Design the cover opposite the crank of a boat fishing reel: 20,000 a year, salt spray. Datum: the spool's axis, z outward, angles anticlockwise from outside.

- It sits in a cupped ring, 66.4 mm inside, floor at z 0.8. An outer ring, bore 55.6, seats on it at z 9.2.
- Six M2.5 screws clamp through both at radius 30.3: 25, 53, 145, 233, 303, 333°.
- Central bearing sleeve: 11 mm, knurled, z 7 to 14.6; 82 N sideways.
- Lever: pivot 2.5 mm at (−6.7, 29.2), z 3.8 to 6.3; a 16 mm disc whose horn projects through the rim and swings 48° each way, stopped by the cover. Its 3 mm detent ball is at (−5.6, 24.4), the spring's seat at z 12.3.
- Pawl: pivot 2.5 mm at (−13.5, 14.5), z 4.8 to 6.3. Its spring's 0.8 mm leg anchors at (−19.6, 12.3), beyond z 10.1.
- A 20 mm toothed wheel turns centrally at the pawl's level.

So many seats at different heights call for a moulding. I use nylon with 30 % glass, which doesn't corrode and is stiff enough for the bearing load.

The shell has 2 mm walls, but the detent's bore leaves only 0.6 mm of the panel's side next to it. The spring pushes along the bore, so this strip carries next to nothing. The shell's rim is 66.2 mm across and drops into the cupped ring. A raised panel, 55.2 mm across, centres the outer ring and gives depth for the pawl's spring and the detent spring.

Every seat is a boss standing from the outer wall, drafted 1 degree, so one core forms them all. The six screw bosses reach down to the ring's floor, so the screws clamp through solid posts and don't bend the shell. The pivot bosses stop 0.1 mm above lever and pawl. Their holes are 2.47 mm, a press fit for 2.5 mm pins.

The bearing sleeve's boss has 2 mm of wall round its 11 mm bore. The lever's slot in the rim is 17.2 mm long, its ends stop the horn, and it is open towards the ring, so it needs no side core.

The model, in OpenSCAD:

```openscad
// Tail plate.

$fn = 96;

function spot(radius, angle) = radius * [cos(angle), sin(angle)];

DRAFT = 1;
WALL = 2;
M25_CLEAR = 2.7;
PIN_TIGHT = 2.47;
CUP_T = 0.8;
BOLT_R = 30.3;
PILLAR_ANGLES = [175, 355, 83, 203];  // the screws' angles seen from the crank's side, as are BAR_ANGLES
BAR_ANGLES = [255, 285];
PLATE_R = 33.1;
// outer face
TAIL_RIM = 9.2;
TAIL_PANEL = 13.4;
TAIL_PANEL_R = 27.6;
WORKS_ANGLE = 22;  // taken off RIM_ANGLE, it gives the lever's angle on this plate
CAP_FROM = 7;
INSERT_D = 11;
INSERT_L = 8.4;
INSERT_FLANGE = 0.8;
TAIL_BOSS = CAP_FROM + INSERT_L - INSERT_FLANGE;
PLAY = 0.1;
RIM_ANGLE = 125;
RIM_T = 2.5;
RIM_SLOT = 17.2;
RIM_GAP = 1.2;
RIM_AT = spot(30, RIM_ANGLE - WORKS_ANGLE);
DETENT_R = 5;
DETENT_BORE = 3.1;
DETENT_DEPTH = 6;
DETENT_AT = RIM_AT - spot(DETENT_R, RIM_ANGLE - WORKS_ANGLE);
TAIL_TURN = 180 - 2 * RIM_ANGLE + WORKS_ANGLE;  // the plate's turn in the reel, seen from outside
TAIL_LEVER_Z = CUP_T + 3;
PAWL_T = 1.5;
EYE_D = 1.2;
CLICK_AT = [-13.5, 14.5];
CLICK_Z = 4.8;
CLICK_ANCHOR = spot(6.5, 200);
PAWL_PIN_L = 6;
TAIL_POSTS = [for (a = concat(PILLAR_ANGLES, BAR_ANGLES)) spot(BOLT_R, 180 - a - TAIL_TURN)];

EPS = 0.01;
ARC_STEPS = 8;

function xy(p) = [p[0], p[1]];
function unit(v) = v / norm(v);

// The points of an arc of radius r that rounds corner p between its neighbours a and b.
function arc(a, p, b, r) =
    let (
        u = unit(a - p),
        v = unit(b - p),
        half = acos(u * v) / 2,
        centre = p + unit(u + v) * r / sin(half),
        start = p + u * r / tan(half) - centre,
        end = p + v * r / tan(half) - centre,
        from = atan2(start[1], start[0]),
        sweep = sign(cross(start, end)) * (180 - 2 * half)
    )
    [for (i = [0 : ARC_STEPS]) centre + spot(r, from + sweep * i / ARC_STEPS)];

// A solid of revolution about Z; a third number rounds that corner.
module turned(points) {
    n = len(points);
    rotate_extrude($fn = 180)
        polygon([
            for (i = [0 : n - 1])
                let (p = points[i])
                each len(p) > 2
                    ? arc(xy(points[(i + n - 1) % n]), xy(p), xy(points[(i + 1) % n]), p[2])
                    : [p]
        ]);
}

// A round from z0, where it is d across, to z1; with draft it narrows on the way.
module rod(d, z0, z1, at = [0, 0], draft = 0) {
    translate([at[0], at[1], z0])
        cylinder(h = z1 - z0, r1 = d / 2, r2 = d / 2 - (z1 - z0) * tan(draft));
}

module rim_slot(base, top) {
    inset = (top - base) * tan(DRAFT / 2);
    translate([RIM_AT[0], RIM_AT[1], base])
        rotate(RIM_ANGLE - WORKS_ANGLE)
            linear_extrude(height = top - base, scale = [1 - 2 * inset / 10, 1 - 2 * inset / RIM_SLOT])
                square([10, RIM_SLOT], center = true);
}

// Seats of a rim lever's pin and of its detent.
module lever_bosses(level) {
    rod(5.4, level + RIM_T + PLAY, 20, RIM_AT, -DRAFT);
    rod(6.2, level + RIM_T + PLAY, 20, DETENT_AT, -DRAFT);
}

module lever_holes(level) {
    rod(PIN_TIGHT, 0, 20, RIM_AT);
    rod(DETENT_BORE, 0, level + RIM_T + DETENT_DEPTH, DETENT_AT);
}

// The hollow of the tail plate.
module tail_room() {
    r = PLATE_R - WALL;
    panel = TAIL_PANEL_R - WALL;
    rim = TAIL_RIM - WALL;
    difference() {
        union() {
            turned([
                [0, CUP_T - EPS],
                [r, CUP_T - EPS],
                [r - 0.15, rim, 0.8],
                [panel, rim],
                [panel - 0.5, TAIL_PANEL - WALL, 0.8],
                [0, TAIL_PANEL - WALL]
            ]);
            rim_slot(CUP_T - EPS, TAIL_LEVER_Z + RIM_T + RIM_GAP);
        }
        rod(INSERT_D + 2 * WALL, CAP_FROM, 20, draft = -DRAFT);
        lever_bosses(TAIL_LEVER_Z);
        rod(5.4, CLICK_Z + PAWL_T + PLAY, 20, CLICK_AT, -DRAFT);
        rod(3.6, 10.1, 20, CLICK_AT + CLICK_ANCHOR, -DRAFT);
        for (at = TAIL_POSTS)
            rod(5.2, CUP_T - 2 * EPS, 20, at, -DRAFT);
    }
}

module plate() {
    difference() {
        turned([
            [0, CUP_T],
            [PLATE_R - 0.7, CUP_T],
            [PLATE_R, CUP_T + 0.7],
            [PLATE_R - 0.15, TAIL_RIM, 0.8],
            [TAIL_PANEL_R, TAIL_RIM],
            [TAIL_PANEL_R - 0.6, TAIL_PANEL, 1.2],
            [INSERT_D / 2 + WALL + 0.3, TAIL_PANEL, 0.5],
            [INSERT_D / 2 + WALL, TAIL_BOSS],
            [0, TAIL_BOSS]
        ]);
        tail_room();

        // holes
        rod(INSERT_D, 0, 20);
        lever_holes(TAIL_LEVER_Z);
        rod(PIN_TIGHT, 0, CLICK_Z + PAWL_PIN_L + 0.6, CLICK_AT);
        rod(EYE_D, 0, TAIL_PANEL - 1.2, CLICK_AT + CLICK_ANCHOR);
        for (at = TAIL_POSTS)
            rod(M25_CLEAR, 0, 20, at);
    }
}

plate();
```
